- Job: close the battery bay in the underside of a floor robot and carry the pack. Datum: floor under the robot's centre, x forward, z up; mm.
- Opening: x 48.45 to 97.25, y ±56.25, corners of about 4. A round caster well, radius 22.35 about x 117, cuts into its front edge.
- The underside is at z 12 and a shelf round the bay at z 14. The door may not stand below the underside, save for its fasteners.
- Screw pilots at (56, ±46) and (92, ±44).
- Bay: x 51.6 to 89.9, y ±35.5. Pack: 37 x 68 x 37, 190 g, standing on the door and pressed down with about 5 N by a pad. It must not slide sideways.
- The pack's plug and lead need the room from x 51 to 74.
- Opened rarely, with a screwdriver. 60,000 a year.

The shelf leaves exactly 2 mm, and that is enough. Pack and pad press with about 7 N. Over the 90 mm between the screws this bends the plate with 79 N mm, or about 2.5 MPa in ABS.

So the door is a flat moulded plate, flush with the underside, with 0.25 mm of gap all round and a round notch for the caster well. Four 2.5 mm holes pass the screws.

Two small lips, 2.5 mm high, stand up inside the bay at the pack's ends. They leave it 0.2 mm on each side, so it cannot slide, and they also clear the bay's walls by 0.2 mm. They run only from x 75 to 87, because the plug and its lead lie behind that.

CAD program (CadQuery, mm):

```python
"""Battery door."""

import cadquery as cq

SMALL_CLEAR = 2.5
SIDES = (-1, 1)  # right, left
UNDER_Z, FLOOR_Z = 12, 14  # faces of the chassis floor
CASTER_X = 117
CASTER_WELL = 20
BAY_X = (51.6, 89.9)
BAY_Y = 35.5
DOOR_X, DOOR_Y = (48.7, 97), 56
DOOR_SCREWS = [(x, side * y) for x, y in ((56, 46), (92, 44)) for side in SIDES]
PLUG_BAY = (60.5, 73.5, -50)


def make_battery_door():
    thickness = FLOOR_Z - UNDER_Z
    under = cq.Workplane("XY", origin=(0, 0, UNDER_Z))
    door = (
        under.center(sum(DOOR_X) / 2, 0)
        .rect(DOOR_X[1] - DOOR_X[0], 2 * DOOR_Y)
        .extrude(thickness)
        .edges("|Z")
        .fillet(4)
    )
    caster = under.center(CASTER_X, 0).circle(CASTER_WELL + 2.6).extrude(thickness)
    screws = under.pushPoints(DOOR_SCREWS).circle(SMALL_CLEAR / 2).extrude(thickness)

    lip_x = (PLUG_BAY[1] + 1.5, BAY_X[1] - 3)
    lip_y = (BAY_Y - 1.3, BAY_Y - 0.2)
    lips = (
        cq.Workplane("XY", origin=(0, 0, FLOOR_Z))
        .pushPoints([(sum(lip_x) / 2, side * sum(lip_y) / 2) for side in SIDES])
        .rect(lip_x[1] - lip_x[0], lip_y[1] - lip_y[0])
        .extrude(2.5)
    )
    return door.cut(caster).union(lips).cut(screws)


result = make_battery_door()
```
